The battery isolator of a driverless truck needs a mount behind its left side cover. The switch is 68 mm square, with four M5 threads on a 52 mm square and a 44 mm knob that turns on its axis. That axis is the datum. It points sideways, out through the cover, whose inner face is 36 mm outside the switch's mounting face. The cover's rear edge is folded in along the rear wall and ends 8 mm outside the mounting face. The only structure nearby is the truck's steel rear wall, 62 mm behind the axis and square to the mounting face. Assume that someone leans on the knob with 250 N. Indoor use, 200 a year.

A flat plate standing off the rear wall is enough; a bent bracket would add a fold and bring nothing. It is laser-cut from 6 mm S235 and welded along its 76 mm rear edge. The push of 250 N acts 62 mm from that edge: 250 × 62/(76 × 6²/6) = 34 MPa. A fillet weld on the outer face would hold the cover off, as the cover's fold ends 2 mm from it. The outer corner of the rear edge, drawn square, must therefore be bevelled 3 mm at 45° and its weld kept flush with the face; the inner side takes a 4 mm fillet.

The plate is 100 × 76 mm, which leaves a 4 mm border round the switch on its three free sides. The knob passes through a 46 mm hole with 1 mm clearance all round. Four 5.5 mm holes take the M5 screws from the outside, so the switch is fitted from behind and screwed up with the cover off. The two free corners are rounded at 6 mm.

The model, in build123d:

```python
"""Isolator plate. The origin lies on the switch's axis, in the face that it is screwed to."""

from build123d import *

SIDES = (-1, 1)  # either side of the axis
ISOLATOR = (62, 1258)
ISOLATOR_SIZE = 68
ISOLATOR_KNOB = 44
ISOLATOR_SCREWS = (52, 52)
SHELF_T = 6
CLEARANCE = {3: 3.4, 4: 4.5, 5: 5.5, 6: 6.6, 8: 9, 10: 11, 12: 13.5}


def corners_of(size, centre=(0, 0)):
    return [(centre[0] + a * size[0] / 2, centre[1] + b * size[1] / 2) for a in SIDES for b in SIDES]


def outline(*corners):
    """A closed outline through corners (u, v) or (u, v, radius)."""
    with BuildSketch() as shape:
        Polygon(*[c[:2] for c in corners], align=None)
        for corner in corners:
            if len(corner) > 2:
                fillet(shape.vertices().sort_by_distance(corner[:2])[0], corner[2])
    return shape.sketch


def holes(diameter, *centres):
    """Round holes in the open sketch."""
    with Locations(*centres):
        Circle(diameter / 2, mode=Mode.SUBTRACT)


half = ISOLATOR_SIZE / 2 + 4
with BuildPart() as plate:
    with BuildSketch():
        add(outline((-half, -half, 6), (ISOLATOR[0], -half), (ISOLATOR[0], half), (-half, half, 6)))
        holes(ISOLATOR_KNOB + 2, (0, 0))
        holes(CLEARANCE[5], *corners_of(ISOLATOR_SCREWS))
    extrude(amount=SHELF_T)

result = plate.part
```
